- Job: outer ring of a separable tapered roller bearing. It is pressed into a wheel hub on its own, then lowered over 13 rollers already on the axle.
- Datum: the back face, which sits on the housing shoulder. Overall width 15 mm.
- Housing bore 62 mm; shoulder open to 54 mm, with a fillet of up to 1.5 mm.
- Raceway, fixed by ISO 355 so that rings interchange: 50.64 mm across at the back face, opening toward the front at 11.31° to the axis.
- The rollers bear on it from 1.9 to 12.8 mm in front of the back face. Their large ends are at the front and are guided by the inner ring.
- The most loaded roller presses with 17.3 kN, square to the raceway.
- Greased, up to 120 °C. We need 200,000 a year, and material waste counts.

Because the ring is lowered over the rollers, nothing may reach inward at its wide front. The inner ring guides the rollers, so the bore is a plain cone without ribs, and one straight pass of the wheel can grind it.

The fixed sizes leave a wall of 5.7 mm at the back and 2.7 mm at the front. That is thin enough for 100Cr6 to harden through in oil, to about 61 HRC. The ring fills only a quarter of a solid 62 by 15 mm disc, so it starts as a forged and pierced ring. It is turned in two chuckings, hardened, ground on faces, outside and raceway, and superfinished.

The outer back corner is R2 to clear the housing fillet. The other corners are small: R0.7 at the back of the raceway, and R0.5 inside and R0.8 outside at the front. Both raceway roundings end before the rollers' track begins, and the front keeps a flat about 1.5 mm wide instead of a knife edge.

The model, in CadQuery:

```python
"""Cup, with its wide front at z = 0 and its back face, the datum, at z = 15."""

from math import radians, tan
import cadquery as cq

OUTSIDE = 62
WIDTH = 18.25
CUP_WIDTH = 15
CUP_SMALL_D = 50.64
CUP_ANGLE = 11.31
MOUNT_R = 2  # clears the fillet of the housing shoulder
CUP_MOUTH_R = 0.7
CUP_FRONT_R = 0.8
CUP_LIP_R = 0.5
APEX = WIDTH + CUP_SMALL_D / 2 / tan(radians(CUP_ANGLE))
CUP_SEAT = WIDTH - CUP_WIDTH


def radius_at(angle, z):
    """Radius, at height z in the whole bearing (the cup's front is at CUP_SEAT), of the cone with this half-angle about the apex."""
    return (APEX - z) * tan(radians(angle))


CUP_LIP, CUP_MOUTH = (radius_at(CUP_ANGLE, CUP_SEAT), 0), (CUP_SMALL_D / 2, CUP_WIDTH)
CUP_FRONT, CUP_BACK = (OUTSIDE / 2, 0), (OUTSIDE / 2, CUP_WIDTH)

INNER = cq.selectors.RadiusNthSelector(0)
OUTER = cq.selectors.RadiusNthSelector(-1)

cup = (
    cq.Workplane("XZ")
    .polyline([CUP_LIP, CUP_FRONT, CUP_BACK, CUP_MOUTH])
    .close()
    .revolve(360, (0, 0, 0), (0, 1, 0))
)
cup = cup.faces("<Z").edges(INNER).fillet(CUP_LIP_R)
cup = cup.faces("<Z").edges(OUTER).fillet(CUP_FRONT_R)
cup = cup.faces(">Z").edges(OUTER).fillet(MOUNT_R)
cup = cup.faces(">Z").edges(INNER).fillet(CUP_MOUTH_R)

result = cup
```
